Four 1.5 mm leads come radially out of a servo motor's 62 mm round body and must be turned to run forward along it, covered, and held against a tug; 3,000 motors a year. Two flat lugs, 12.4 mm apart and 33.5 mm from the motor's axis, have M2 threads 8.6 mm to each side of the leads, and the leads emerge 3.7 mm behind the line of the screws, from a grommet with an 8.4 mm flange. Where they run forward they lie in a soft silicone tube, 5.8 mm wide, 5.3 mm high and 4 mm long, which starts 5.7 mm in front of the screws; the body gets hot, and nothing may stand more than 45 mm from the axis.

A low hood does all three jobs. It is moulded in flame-retardant, glass-filled PBT, which stands the body's heat, and parts under its ears so that a plain core forms the tunnel.

The hood is 12 mm wide with 1.2 mm walls and rises 4.2 mm above the lugs, so it ends 37.7 mm from the axis. Its rear is round, following the grommet, and its front is open for the leads. Below the ears a skirt reaches down to the body and is cut to a 31.15 mm radius, 0.15 mm more than the body's, which closes the sides.

Two ribs 0.8 mm high cross the roof above the silicone tube. Between them and the body 35.7 - 31 = 4.7 mm is left for a tube 5.3 mm high, so tightening the screws squeezes it by 0.6 mm and a tug stops there. The ears are 1.8 mm thick with 2.4 mm holes.

CAD program (CadQuery, mm):

```python
"""Power cap."""

import cadquery as cq

DRAFT = 1
CORE_DRAFT = 2
CLEARANCE = {2: 2.4, 3: 3.4, 4: 4.5, 5: 5.5}
BODY_D = 62
OUTLET_SEAT, CAP_H, CAP_WALL, CAP_ROUND, EAR_T, EAR_L = 33.5, 4.2, 1.2, 3, 1.8, 7.6
POWER_CAP, POWER_SCREWS_AT, POWER_CAP_W, POWER_SCREW_X = (42.5, 60), 49.6, 12, 8.6
EAR_PAST_SCREW = 2.5
GRIP_RIBS, GRIP_H, GRIP_W = (2.2, 4.4), 0.8, (1.2, 0.8)  # ribs that clamp the leads' tube, from the mouth


def outlet_plan(ends, screws_at, width):
    """An outlet seen from outside, about the middle of its two screws; y runs to the rear, away from the open front."""
    front, rear = (end - screws_at for end in ends)
    return (
        cq.Workplane("XY")
        .moveTo(-width / 2, front)
        .lineTo(width / 2, front)
        .lineTo(width / 2, rear - width / 2)
        .threePointArc((0, rear), (-width / 2, rear - width / 2))
        .close()
    )


POWER_OUTLET = (POWER_CAP, POWER_SCREWS_AT, POWER_CAP_W, POWER_SCREW_X)


def cap_room(ends, screws_at, width):
    """The tunnel in an outlet cap, open to the front, with two ribs across its roof.."""
    roof, (root, tip) = CAP_H - CAP_WALL, GRIP_W
    room = (
        outlet_plan((ends[0] - 2, ends[1] - CAP_WALL), screws_at, width - 2 * CAP_WALL)
        .extrude(roof, taper=CORE_DRAFT)
        .faces(">Z")
        .edges("not <Y")
        .fillet(CAP_ROUND - CAP_WALL)
    )
    for y in (ends[0] - screws_at + place for place in GRIP_RIBS):
        rib = [(y - root / 2, roof), (y - tip / 2, roof - GRIP_H), (y + tip / 2, roof - GRIP_H), (y + root / 2, roof)]
        room = room.cut(cq.Workplane("YZ").polyline(rib).close().extrude(width / 2, both=True))
    return room


def outlet_cap(ends, screws_at, width, screw_x, skirt):
    """Z = 0 is the underside of the ears; with a skirt the hood reaches down to the motor's body."""
    cap = (
        outlet_plan(ends, screws_at, width)
        .extrude(CAP_H, taper=CORE_DRAFT * 1.5)
        .faces(">Z")
        .edges("not <Y")
        .fillet(CAP_ROUND)
    )
    ears = cq.Sketch().rect(2 * (screw_x + EAR_PAST_SCREW), EAR_L).vertices().fillet(1)
    cap = cap.union(cq.Workplane("XY").placeSketch(ears).extrude(EAR_T, taper=CORE_DRAFT * 1.5))
    if skirt:
        inside = outlet_plan((ends[0] - 2, ends[1] - CAP_WALL), screws_at, width - 2 * CAP_WALL)
        body = cq.Workplane("XZ", origin=(0, 0, -OUTLET_SEAT)).circle(BODY_D / 2 + 0.15).extrude(BODY_D / 2, both=True)
        cap = (
            cap.union(outlet_plan(ends, screws_at, width).extrude(-4, taper=DRAFT))
            .cut(inside.extrude(-4, taper=-DRAFT))
            .cut(body)
        )
    cap = cap.cut(cap_room(ends, screws_at, width))
    holes = cq.Workplane("XY").pushPoints([(-screw_x, 0), (screw_x, 0)]).circle(CLEARANCE[2] / 2).extrude(CAP_H)
    return cap.cut(holes)


result = outlet_cap(*POWER_OUTLET, skirt=True)
```
